- Job: drives a microscope stage sideways from a hand-turned tube. Datum: the top face of the bush in which the tube turns.
- Tube: 7.95 mm outside, ending level with the datum within 0.05 mm; its top 9 mm are bored to 6.00 mm.
- Bush: bore 8 mm, outside 10 mm. A spring pulls the drive down on it.
- Rack: module 0.5, 20 degrees, 7 mm high, its pitch line 5 mm from the axis.
- A 4.02 mm shaft passes through the centre and turns independently.
- Room above the datum: a 12 mm bore, 7.1 mm high.
- Torque: 40 N mm in use, 300 N mm against the end stop.
- Quantity: 400 a year.

The rack's module and distance call for 20 teeth. Their tips are 11 mm across, which leaves 0.5 mm all round in the 12 mm bore. The teeth are 7 mm wide, to use the whole rack, and are thinned by 0.04 mm for backlash.

Below them, a shank of 6.03 mm, 8 mm long, presses into the tube. The toothed part is wider than the bush's bore, so its underside also takes the spring's pull. The 4.1 mm through bore leaves the inner shaft free.

Free-cutting brass is turned in one chucking and then hobbed. Against the stop the tooth force is 300 / 5 = 60 N, and the bending stress about 60 / (7 × 0.5 × 0.32) = 54 MPa, so no hardened steel is needed.

The model, in build123d:

```python
"""X pinion."""

from math import acos, cos, pi, radians, sin, tan
from build123d import *

BACKLASH = 0.04
STAGE_MODULE = 0.5
STAGE_PINION = 20
SUB = Mode.SUBTRACT


def polar(radius, angle):
    return radius * cos(radians(angle)), radius * sin(radians(angle))


def start(axis, span):
    low, high = sorted(span)
    return {"X": Plane.YZ.offset(low), "Y": Plane.XZ.offset(-high), "Z": Plane.XY.offset(low)}[axis], high - low


def prism(axis, corners, span, r=0, mode=Mode.ADD, taper=0, at=Location()):
    """An outline across the axis, extruded over the span. A corner's third number is its radius."""
    plane, length = start(axis, span)
    with BuildSketch(plane) as outline:
        Polygon(*[c[:2] for c in corners], align=None)
        for corner in corners:
            if radius := (*corner[2:], r)[0]:
                fillet(outline.vertices().sort_by_distance(corner[:2])[0], radius)
    extrude(at * outline.sketch, length, dir=Plane(at * plane.location).z_dir, taper=taper, mode=mode)


def rods(axis, centres, d, span, mode=Mode.ADD, taper=0):
    plane, length = start(axis, span)
    with BuildSketch(plane) as circles:
        with Locations(*centres):
            Circle(d / 2)
    extrude(circles.sketch, length, taper=taper, mode=mode)


def turned(*profile, at=(Location(),), mode=Mode.ADD):
    """A profile of (diameter, z) revolved about z."""
    with BuildSketch(Plane.XZ) as section:
        Polygon(*[(d / 2, z) for d, z in profile], align=None)
    add([place * Solid.revolve(section.sketch.face(), 360, Axis.Z) for place in at], mode=mode)


def stepped(z, *steps):
    """The profile of a solid of steps (diameter, up to z)."""
    profile = [(0, z)]
    for d, end in steps:
        profile += [(d, profile[-1][1]), (d, end)]
    return *profile, (0, profile[-1][1])


def holes(places, z, *steps):
    turned(*stepped(z, *steps), at=places, mode=SUB)


def bore(z, *steps):
    holes([Location()], z, *steps)


def flank(module, teeth, shift):
    """Radius and half angle of an involute tooth at its root, foot, middle and tip."""
    pitch, angle = module * teeth / 2, radians(20)
    base, root, tip = pitch * cos(angle), pitch + (shift - 1.25) * module, pitch + (shift + 1) * module
    thick = module * (pi / 2 + 2 * shift * tan(angle)) - BACKLASH
    roll = lambda a: tan(a) - a
    foot = max(base, root + 0.2 * module)
    return [(r, (thick / 2 / pitch + roll(angle) - roll(acos(base / max(r, foot)))) * 180 / pi) for r in (root, foot, (foot + tip) / 2, tip)]


def gear(module, teeth, span, shift=0):
    side = flank(module, teeth, shift)
    tooth = [(r, -a) for r, a in side] + side[::-1]
    prism("Z", [polar(r, 360 * k / teeth + a) for k in range(teeth) for r, a in tooth], span)


def make_stage_pinion(shank, length, hole):
    with BuildPart() as part:
        gear(STAGE_MODULE, STAGE_PINION, (0, 7))
        rods("Z", [(0, 0)], shank, (-length, 0))
        bore(-length, (hole, 7))
    return part.part


X_PINION = (6.03, 8, 4.1)

result = make_stage_pinion(*X_PINION)
```
